This part joins a robot's forearm tube to its exchangeable wrist. Datum: the wrist centre; x runs back along the tube, y and z across.

Tube: its Ø100 spigot ends at x 249, with fifteen M6 threads and one 5 mm dowel equally spaced on Ø88, the dowel at y 44, z 0. Flange sealant closes this joint. The M6 × 30 screws bear on a steel ring, Ø103 and 3 mm thick, with a 50 mm hole.

Wrist: a flat face at x 192. A 2 mm O-ring lies round the gears in a groove of the wrist; its centreline reaches y ±59 and z ±103.5. Four M10 screws come from the wrist at y ±68, z ±36, with two 8 mm dowels at y ±70, z 0.

Between them, a 30 × 55 × 13 ball bearing starts at x 231 and carries a shaft with Ø35 rings. Gears run in oil up to x 221: Ø72 in the middle, up to Ø70.5 at z ±64.5.

Peak loads are 400 Nm of twist and about 900 Nm of bending. It sits far out on the arm, so mass counts. 1,500 a year.

Because mass counts out here, I use aluminium A356, sand-cast and milled on its seats. The outside blends from the wrist's long flange to a round end, about Ø134.

From the wrist side a pocket 84 × 201.4 mm and 30 mm deep takes the gears, with about 1 mm to spare at their tips and ends. A Ø104 bore then goes down to x 231 for the steel ring. That ring spreads the load of the screw heads on the soft casting and also holds the bearing in its seat. Behind the bearing the bore narrows to 48 mm, which leaves a 3.5 mm shoulder and passes the Ø35 rings.

Tightened to 8 kN each, the fifteen M6 screws hold 15 × 8,000 × 0.15 × 0.044 = 792 Nm by friction, against 400. The four M10 threads are 26.5 mm deep, more than 2.5 diameters, because the casting is used without hardening. The tube is centred in a 5 mm deep seat.

The part in build123d (millimetres):

```python
"""Wrist adapter."""

import math
from collections import namedtuple
from functools import cache
from build123d import *

CENTRE = [(0, 0)]
STOCK = 3  # on cast faces that are machined
LEAD = 0.6  # lead-in chamfer
N7 = 0.02
PITCH = {3: 0.5, 4: 0.7, 5: 0.8, 6: 1, 8: 1.25, 10: 1.5, 12: 1.75, 16: 2, 20: 2.5, 24: 3}
CLEAR = {3: 3.4, 4: 4.5, 5: 5.5, 6: 6.6, 8: 9, 10: 11, 12: 13.5, 16: 18}


def polar(radius, angle, at=(0, 0)):
    return at[0] + radius * math.cos(math.radians(angle)), at[1] + radius * math.sin(math.radians(angle))


def circle_of(count, d, at=(0, 0), first=0):
    return [polar(d / 2, first + 360 * k / count, at) for k in range(count)]


def grid_of(firsts, seconds):
    return [(a, b) for a in firsts for b in seconds]


def oblong(a0, a1, b0, b1, r=0):
    """Corners of a rectangle, each with its radius."""
    return [(a0, b0, r), (a1, b0, r), (a1, b1, r), (a0, b1, r)]


TUBE_BEARING = (30, 55, 13)
WRIST_SEAM = 192
ADAPTER_BACK = 226
ADAPTER_END = 254
ADAPTER_TOP_D = 134
ADAPTER_FLOOR = 231
TUBE_SOCKET = 249
TUBE_SPIGOT = 100
ADAPTER_DOWEL, *ADAPTER_SCREWS = circle_of(16, 88)
WRIST_FLANGE = [(85, -68, 25), (85, 68, 25), (42, 107, 20), (-42, 107, 20), (-85, 68, 25), (-85, -68, 25), (-42, -107, 20), (42, -107, 20)]
WRIST_SCREWS, WRIST_DOWELS = grid_of((-68, 68), (-36, 36)), [(70, 0), (-70, 0)]  # y, z; the screws are driven from the wrist's side


def spot(axis, point, height):
    """A point of a sketch that lies across the axis, at that height along it."""
    a, b = point[:2]
    return Vector({"X": (height, a, b), "Y": (a, height, b), "Z": (a, b, height)}[axis[-1]])


def way(side):
    return spot(side, (0, 0), -1 if side[0] == "-" else 1)


def outline(axis, corners, height, inset=0):
    """A closed line through corners (a, b, radius) that run anticlockwise; inset moves all sides in, or each by its own amount."""
    n = len(corners)
    insets = inset if isinstance(inset, (list, tuple)) else [inset] * n
    sides = [(Vector(*corners[(k + 1) % n][:2]) - Vector(*corners[k][:2])).normalized() for k in range(n)]
    bends = []
    for k, (a, b, r) in enumerate(corners):
        u, v = sides[k - 1], sides[k]
        turn = math.atan2(u.cross(v).Z, u.dot(v))
        tip = Vector(a, b) + (v * insets[k - 1] - u * insets[k]) / math.sin(turn)
        r = r and max(r - math.copysign(1, turn) * min(insets[k - 1], insets[k]), min(r, 3))
        leg = r * math.tan(abs(turn) / 2)
        points = [tip - u * leg, tip + (v - u).normalized() * (math.hypot(r, leg) - r), tip + v * leg] if r else [tip]
        bends.append([spot(axis, (p.X, p.Y), height) for p in points])
    edges = []
    for k, bend in enumerate(bends):
        if len(bend) > 1:
            edges.append(Edge.make_three_point_arc(*bend))
        edges.append(Edge.make_line(bend[-1], bends[(k + 1) % n][0]))
    return Wire(edges)


def slab(axis, corners, start, end, inset=0):
    return Solid.extrude(Face(outline(axis, corners, start, inset)), spot(axis, (0, 0), end - start))


def drafted(axis, corners, *levels):
    """A loft of one outline through levels (height, inset): draft and chamfers."""
    return Solid.make_loft([outline(axis, corners, *level) for level in levels], ruled=True)


def lofted(axis, *levels):
    """A loft through levels (outline, height, inset)."""
    return Solid.make_loft([outline(axis, *level) for level in levels], ruled=True)


def spun(axis, profile, at=(0, 0)):
    """A profile of (radius, height), revolved."""
    section = Face(Wire.make_polygon([spot(axis, polar(r, 37, at), h) for r, h in profile]))
    return Solid.revolve(section, 360, Axis(spot(axis, at, 0), way(axis[-1])))


def pad(axis, corners, root, top):
    """A cast pad or rib, with that outline at its top."""
    return drafted(axis, corners, (root, -0.03 * abs(top - root)), (top, 0))


Cut = namedtuple("Cut", "kind side points size top bottom pitch spare", defaults=[0, 0])


def faced(side, area, level, stock=STOCK + 1):
    return Cut("face", side, [], area, level + stock * (-1 if side[0] == "-" else 1), level)


def bored(side, points, d, top, bottom):
    return Cut("bore", side, points, d, top, bottom)


def seat(side, points, d, top, bottom):
    """A fine bore with a lead-in: H7, but N7 for the bearing, which is pressed in."""
    return Cut("seat", side, points, d, top, bottom)


def drilled(side, points, d, top, bottom):
    return Cut("drill", side, points, d, top, bottom)


def reamed(side, points, d, top, bottom, spare=1):
    """spare: how much deeper the drill goes."""
    return Cut("ream", side, points, d, top, bottom, spare=spare)


def tapped(side, points, d, top, bottom, pitch=0):
    return Cut("tap", side, points, d, top, bottom, pitch or PITCH[d])


def pocket(side, corners, top, bottom):
    return Cut("pocket", side, corners, 0, top, bottom)


def swarf(cut):
    """The solids that a machined feature takes away."""
    side, top, bottom, up = cut.side, cut.top, cut.bottom, -1 if cut.side[0] == "-" else 1
    if cut.kind == "face":
        return [slab(side, oblong(*cut.size), bottom, top)]
    if cut.kind == "pocket":
        return [slab(side, cut.points, bottom, top)]
    r = cut.size / 2
    if cut.kind == "groove":
        return [Solid.extrude(Face(outline(side, cut.points, bottom, -r), [outline(side, cut.points, bottom, r)]), way(side) * abs(top - bottom))]
    wall = [(r, top), (r, bottom)]
    if cut.kind == "seat":
        wall = [(r + LEAD, top), (r, top - up * LEAD), (r, bottom)]
    if cut.kind == "tap":
        wall += [(r - cut.pitch / 2, bottom), (r - cut.pitch / 2, bottom - up * 2 * cut.pitch)]
    if cut.spare:
        wall += [(r - 0.1, bottom), (r - 0.1, bottom - up * cut.spare)]
    return [spun(side, [(0, top), *wall, (0, wall[-1][1])], p) for p in cut.points]


def machine(cuts):
    for cut in cuts:
        add(swarf(cut), mode=Mode.SUBTRACT, clean=False)


@cache
def wrist_adapter_skin():
    top = [(*p, ADAPTER_TOP_D / 2 - 3) for p in circle_of(8, ADAPTER_TOP_D / math.cos(math.pi / 8), first=-22.5)]
    with BuildPart() as adapter:
        add(lofted("X", (WRIST_FLANGE, WRIST_SEAM - STOCK, -0.6), (WRIST_FLANGE, ADAPTER_BACK, 0.2), (top, ADAPTER_END + 2, 2)))
    return adapter.part


@cache
def wrist_adapter_rooms():
    with BuildPart() as room:
        add(pad("X", oblong(-38, 38, -96, 96, 34), WRIST_SEAM - 30, 219))
        add(spun("X", [(0, WRIST_SEAM), (36, WRIST_SEAM), (35, ADAPTER_FLOOR - STOCK), (22, ADAPTER_FLOOR - STOCK), (22, TUBE_SOCKET + STOCK), (47, TUBE_SOCKET + STOCK), (46, ADAPTER_END + 30), (0, ADAPTER_END + 30)]))
    return [room.part]


WRIST_ADAPTER_CUTS = [
    faced("-X", (-90, 90, -112, 112), WRIST_SEAM),
    pocket("-X", oblong(-42, 42, -100.7, 100.7, 36), WRIST_SEAM, 222),
    bored("-X", CENTRE, 48, ADAPTER_FLOOR - STOCK, TUBE_SOCKET + 1),
    bored("-X", CENTRE, 104, WRIST_SEAM, ADAPTER_FLOOR),
    seat("-X", CENTRE, TUBE_BEARING[1] - N7, ADAPTER_FLOOR, ADAPTER_FLOOR + TUBE_BEARING[2]),
    tapped("-X", WRIST_SCREWS, 10, WRIST_SEAM, WRIST_SEAM + 26.5),
    drilled("-X", ADAPTER_SCREWS, CLEAR[6], ADAPTER_FLOOR, TUBE_SOCKET + 1),
    reamed("-X", WRIST_DOWELS, 8, WRIST_SEAM, WRIST_SEAM + 10),
    faced("+X", (-72, 72, -72, 72), ADAPTER_END),
    seat("+X", CENTRE, TUBE_SPIGOT, ADAPTER_END, TUBE_SOCKET),
    reamed("+X", [ADAPTER_DOWEL], 5.02, TUBE_SOCKET, TUBE_SOCKET - 7),
]
skin = wrist_adapter_skin()
rooms = wrist_adapter_rooms()
cuts = WRIST_ADAPTER_CUTS

with BuildPart() as piece:
    add(skin, clean=False)
    for room in rooms:
        add(room, mode=Mode.SUBTRACT, clean=False)
    machine(cuts)

result = piece.part
```
